Two 34 kg batteries stand on the steel floor of a site cart. Each is 175 × 410 mm in plan and 225 mm high, and is tied down from above. This part stops a battery sliding; one stands at the middle of each of its four sides.
- Between it and the battery goes a rubber strip 100 long, 30 high and 2 thick, which it must back fully.
- On the inner side a fixed upright plate stands 10.5 mm from the battery.
- A knock of 1 g puts 334 N on one kerb, at worst at the strip's top edge.
- It is fixed to the floor for good, among dust and some damp.
- Eight per cart, 1,600 a year.

The tightest side settles the thickness. Of the 10.5 mm beside the battery the strip takes 2, which leaves 8.5; a 6 mm plate fits with 2.5 mm to spare. The other sides have more room, but one size for all eight places keeps a single part.

It is a plain rectangle of 100 × 30 mm, the same as the strip, so the rubber is backed to its edges. It stands upright. Six of the eight are welded to the floor along the side away from the battery, since a bead on the other side would hold the rubber off; this is done before the walls around the batteries go on. The two on the inner sides can't be welded so: no torch reaches down a slot 2.5 mm wide and 30 mm deep. They are welded at both ends, over their full height, to the upright plate, which is S355 too and welded to the same floor. These beads bridge the 2.5 mm gap, and any weld at that plate's foot must stop short of the kerb. They also close the slot into a pocket that would gather dust and damp and that paint hardly reaches, so it is filled with sealant after coating. At the root, 334 N × 30 mm = 10 N m over 100 × 6² / 6 = 600 mm³ gives 17 MPa, so it needs no fold or rib. The floor bead, on one side only and with a throat of 3 mm, has 100 × 3² / 6 = 150 mm³ and takes 67 MPa, which it bears easily. The two on the upright plate bend between their ends instead: 334 N × 100 mm / 8 = 4.2 N m over 30 × 6² / 6 = 180 mm³ gives 23 MPa. If their end beads, of the same throat, hold them stiffly, each takes 334 N × 100 mm / 12 = 2.8 N m over 30 × 3² / 6 = 45 mm³, or 62 MPa. Laser-cut S355 can be nested among the cart's other plates, and it is coated with the floor.

CAD program (build123d, mm):

```python
"""Battery kerb, drawn lying flat: on the cart its y is up and its z points away from the battery."""

from build123d import *

KERB = (100, 30, 6)


def outline(*corners):
    """A polygon; a third number rounds that corner."""
    with BuildSketch() as sketch:
        Polygon(*[c[:2] for c in corners], align=None)
        for x, y, *r in corners:
            if r:
                fillet(sketch.vertices().sort_by_distance((x, y, 0))[0], r[0])
    return sketch.sketch


def block(size, at=(0, 0, 0), r=0, mode=Mode.ADD):
    """A box that stands on the point at, its upright edges rounded."""
    w, d = size[0] / 2, size[1] / 2
    extrude(Pos(*at) * outline(*[(x, y, r)[: 3 if r else 2] for x, y in ((-w, -d), (w, -d), (w, d), (-w, d))]), size[2], mode=mode)


def flat(w, d, t, r=0):
    with BuildPart() as plate:
        block((w, d, t), r=r)
    return plate.part


result = flat(*KERB)
```
